- Moving bar of one jaw in a bottle clamp; 10 a year.
- Datum: top outer edge, mid-length. x along the bar, y inward, z up.
- Two hangers, 44 mm wide, hook over this edge at x = ±42, each with an M8 bolt at z = −17. Their inside bend radius is 9 mm.
- An air cylinder's rod ends at y = 25, x = 0, z = −17, with an M6 thread. It pulls the bar 15 mm inward with 75 N. The cylinder's body starts at y = 56 and covers x = ±20.
- A guide block centred at x = 44, y = 76 has its lower face at z = −20, with four M4 threads on a 26 mm square.
- The bottle pushes back on the hangers at z = −294.
- Bottle caps pass below z = −77.

The cylinder pulls 277 mm above the point where the bottle pushes back, so the bar must bring 75 N × 0.277 m = 21 N m to the guide block and spare the rod. One solid piece does this without a joint, and aluminium keeps the moving jaw light.

The bar is 128 × 25 × 32 mm: long enough for both hangers, and thick enough for M8 threads 16 mm deep. A tongue, 40 mm wide and 12 mm thick, reaches under the block to y = 100. At its screw holes the moment gives 21,000/(31 × 12²/6) = 28 MPa. The tongue starts at x = 24, so it passes the cylinder's body with 4 mm to spare, and an 8 mm fillet eases its root.

A 9 mm chamfer on the hooked edge clears the hangers' bends, which lets them seat on both faces. A 6.6 mm hole takes the rod's screw. It is milled from flat bar, drilled, tapped and anodised.

CAD program (CadQuery, mm):

```python
"""Far jaw bar."""

import cadquery as cq

BOTH = (-1, 1)
PITCH = {3: 0.5, 4: 0.7, 5: 0.8, 6: 1, 8: 1.25, 10: 1.5, 12: 1.75, 16: 2, 20: 2.5}  # metric coarse threads
CLEAR = {3: 3.4, 4: 4.5, 5: 5.5, 6: 6.6, 8: 9, 10: 11, 12: 13.5, 20: 21}  # clearance holes
SHAFT_Z = 1267
BLOCK_SEAT = 30
STRAP = (25, 84, 6)
DECK_Z = SHAFT_Z + BLOCK_SEAT + STRAP[2]  # the carriage's underside
BED_T = 10
BED_Z = DECK_Z - BED_T
BAR_R = 9
BAR_CHAMFER = BAR_R  # on the edge that the hangers are hooked over
CLAMP_PITCH = 84
CLAMP_HANGER_W = 44
JAW_OUT = 124
JAW_BAR = (CLAMP_PITCH + CLAMP_HANGER_W, 25, 32)
JAW_TOP = 1285
JAW_BOLT_Z = 1268
GUIDE_BLOCK = (34, 61.4, 28)
GUIDE_BLOCK_HOLES = 26
GUIDE_BLOCK_Y = 48
JAW_TONGUE, JAW_TONGUE_R = (40, 100, BED_Z - GUIDE_BLOCK[2] - JAW_TOP + JAW_BAR[2]), 8


def blind_thread(d, depth):
    """Tapped hole along +Y; the core hole goes two pitches deeper and ends in the drill's point."""
    core, deep = round(d - PITCH[d] + 0.01, 1), depth + 2 * PITCH[d]
    return (
        cq.Workplane("XY")
        .polyline([(0, 0), (d / 2, 0), (d / 2, depth), (core / 2, depth), (core / 2, deep), (0, deep + 0.3 * core)])
        .close()
        .revolve(360, (0, 0, 0), (0, 1, 0))
    )


s = 1

(long, thick, high), (wide, reach, flat) = JAW_BAR, JAW_TONGUE
root = s * (long / 2 - wide)
bolt_z = JAW_BOLT_Z - JAW_TOP

tongue = (
    cq.Workplane("XY", origin=(0, 0, -high))
    .polyline([(-s * long / 2, 0), (s * long / 2, 0), (s * long / 2, reach), (root, reach), (root, thick), (-s * long / 2, thick)])
    .close()
    .extrude(flat)
    .edges(cq.selectors.NearestToPointSelector((root, thick, -high + flat / 2)))
    .fillet(JAW_TONGUE_R)
)
bar = (
    cq.Workplane("XY", origin=(0, thick / 2, -high / 2))
    .box(long, thick, high)
    .faces(">Z")
    .edges("<Y")
    .chamfer(BAR_CHAMFER)
)
piece = bar.union(tongue)

for k in BOTH:
    piece = piece.cut(blind_thread(8, 16).translate((k * CLAMP_PITCH / 2, 0, bolt_z)))

piece = piece.cut(cq.Workplane("XZ", origin=(0, 0, bolt_z)).circle(CLEAR[6] / 2).extrude(-thick))
piece = piece.cut(
    cq.Workplane("XY", origin=(root + s * wide / 2, JAW_OUT - GUIDE_BLOCK_Y, -high))
    .rarray(GUIDE_BLOCK_HOLES, GUIDE_BLOCK_HOLES, 2, 2)
    .circle(CLEAR[4] / 2)
    .extrude(flat)
)

result = piece
```
